- Floor tray of a 60 kg vacuum pump on wheels. It carries everything and must hold the first 0.2 L of leaked water. 1,000 a year.
- Datum: cabinet centre at floor level, x lengthwise, mm. Upper face at z 21. Kerbs close the ends at x ±217; their lowest edge is at z 24.
- Pump's rubber mounts, M6, x/y: -114/-27, -114/47, 121/-61, 121/81.
- Kerbs round the castors, 60 x 30 with corners of 3: x -103 and 166, y ±82.
- Levelling feet, M8: ±209/±92.
- End frames: inner faces at y ±113 and x ±223. M6 bolts on both sides, x/z: -213/49, -190/32.5, 203.5/36.5, 213/49.
- Side covers, M4, x/z: ±160/32.
- On top, M4, x/y: leak sensor -181/-28 and -149/-28; gas manifold 39/-76 and 89/-76; earth ±180/45.

The tray has to carry 60 kg and hold water, so it is one laser-cut sheet of 4 mm S235 with both long sides folded up.

- **Rims:** they stand 41 high. One rim alone has 4 x 41³/12 = 23,000 mm⁴ against bending, where the flat deck has 225 x 4³/12 = 1,200.
- **Water:** 434 x 217 x 3 mm up to the lowest kerb edge is 0.28 L, which leaves room for the fittings that stand in it.
- **Deck holes:** fourteen screw holes go through the deck, up to 3 mm under water, and unsealed they would drain the tray: four for the mounts, four for the feet and six of M4. So all are sealed, after painting. The M8 weld nuts stand 5.6 high, above the water, so each gets a bead of polyurethane sealant all round its foot. The rubber mounts are set down on a ring of the same sealant round each hole, which has to be renewed whenever the pump is lifted off the tray. The M4 screws get thread sealant. On the two earth screws it goes on the last threads only, so that none gets under the cable lugs, which need bare steel.
- **Width:** 225.2 leaves 0.4 a side inside the end frames, for paint on both parts and scatter in the bends.
- **Corner bolts:** their holes are 8 across, for the collars of M6 weld nuts. At x 213 such a hole would just reach an edge at 217, with no steel left beside it, so the rims run on to 220 above z 39.
- **Small threads:** M4 is tapped straight into the sheet, which gives 4/0.7 = 5.7 pitches.
- **Castor openings:** 60.2 x 30.2, so the kerbs fit in with 0.1 a side for a watertight weld.

The part in CadQuery (millimetres):

```python
"""Base."""

import cadquery as cq

SIDES = (-1, 1)
CLEAR = {3: 3.4, 4: 4.5, 5: 5.5, 6: 6.6, 8: 9}
WELD_HOLE = {6: 8, 8: 10.5}
LENGTH = 450
WIDTH = 230
FRAME_T = 2
GUSSET_LOW = 39
CORNER_BOLT, GUSSET_BOLT, ANCHOR_BOLT = (12, 49), (35, 32.5), (21.5, 36.5)  # from the end face, above the floor
END_X = LENGTH / 2
INNER_Y = WIDTH / 2 - FRAME_T
COVER_LOW = (160, 32)
BASE_T, BASE_R, BASE_Z, BASE_X = 4, 4, 17, 217
BASE_RIM_Z, BASE_RIM_X = 58, 220
BASE_PLAY = 0.4  # a side, inside the end frames: for two coats and the bends' scatter
BASE_Y, DECK_Z = INNER_Y - BASE_PLAY, BASE_Z + BASE_T
WELL = (60, 30)
WELL_R = 3
LEAK_AT = (-165, -28)
LEAK_HOLES = 32
WHEEL_XS = (-103, 166)
WHEEL_Y = 82
FOOT_X = 209
FOOT_Y = 92
WHEELS = [(x, s * WHEEL_Y) for x in WHEEL_XS for s in SIDES]
FEET = [(e * FOOT_X, s * FOOT_Y) for e in SIDES for s in SIDES]
DECK_EARTHS = [(e * 180, 45) for e in SIDES]
PUMP_Y = 10
STAGE_WIDTHS, PARTITIONS, END_WALL = (70, 32, 18, 12, 10), (16, 14, 14, 14), 10  # the first stage sweeps 2,000 L/min, the last 286
CASING_X1 = 110
CASING_L = sum(STAGE_WIDTHS) + sum(PARTITIONS) + END_WALL
CASING_X = CASING_X1 - CASING_L / 2
PLATE_W = 168
PLATE_T = 28
LEG_W = 26
FOOT_RELIEF = (6, 13)
GEAR_MOUNT, MOTOR_MOUNT = (37, PLATE_T / 2), ((PLATE_W - LEG_W) / 2, (PLATE_T - FOOT_RELIEF[0]) / 2)
MOUNTS = [(CASING_X + e * (CASING_L / 2 + depth), PUMP_Y + s * y) for e, (y, depth) in zip(SIDES, (GEAR_MOUNT, MOTOR_MOUNT)) for s in SIDES]
MANIFOLD_X = 30
MANIFOLD_Y = -93
MANIFOLD_SCREWS = [(9, 17), (59, 17)]
LEAK_SCREWS = [(LEAK_AT[0] + s * LEAK_HOLES / 2, LEAK_AT[1]) for s in SIDES]

bend = BASE_R + BASE_T
inside = BASE_Y - BASE_T
upright = (True, True, False)

# the folded tray, open at both ends
channel = (
    cq.Workplane("XY", origin=(0, 0, DECK_Z))
    .box(2 * BASE_X + 20, 2 * inside, BASE_RIM_Z, centered=upright)
    .edges("|X and <Z")
    .fillet(BASE_R)
)
base = (
    cq.Workplane("XY", origin=(0, 0, BASE_Z))
    .box(2 * BASE_X, 2 * BASE_Y, BASE_RIM_Z - BASE_Z, centered=upright)
    .edges("|X and <Z")
    .fillet(bend)
    .cut(channel)
)

# the rims reach further out than the deck
rims = (
    cq.Workplane("XY", origin=(0, 0, GUSSET_LOW))
    .pushPoints([(0, s * (BASE_Y - BASE_T / 2)) for s in SIDES])
    .box(2 * BASE_RIM_X, BASE_T, BASE_RIM_Z - GUSSET_LOW, centered=upright)
)
wells = (
    cq.Workplane("XY", origin=(0, 0, BASE_Z))
    .pushPoints(WHEELS)
    .box(WELL[0] + 0.2, WELL[1] + 0.2, BASE_T, centered=upright)
    .edges("|Z")
    .fillet(WELL_R)
)
base = base.union(rims).cut(wells)

# holes in the deck: they lie under leaked water, so all are sealed at assembly
base = (
    base.copyWorkplane(cq.Workplane("XY", origin=(0, 0, DECK_Z)))
    .pushPoints(MOUNTS)
    .hole(CLEAR[6])
    .pushPoints(FEET)
    .hole(WELD_HOLE[8])
    .pushPoints(DECK_EARTHS + LEAK_SCREWS + [(MANIFOLD_X + u, MANIFOLD_Y + v) for u, v in MANIFOLD_SCREWS])
    .hole(4)
)

# holes through both sides
result = (
    base.copyWorkplane(cq.Workplane("XZ", origin=(0, -INNER_Y, 0)))
    .pushPoints([(s * COVER_LOW[0], COVER_LOW[1]) for s in SIDES])
    .hole(4)
    .pushPoints([(e * (END_X - u), z) for e, (u, z) in ((-1, CORNER_BOLT), (-1, GUSSET_BOLT), (1, CORNER_BOLT), (1, ANCHOR_BOLT))])
    .hole(WELD_HOLE[6])
)
```
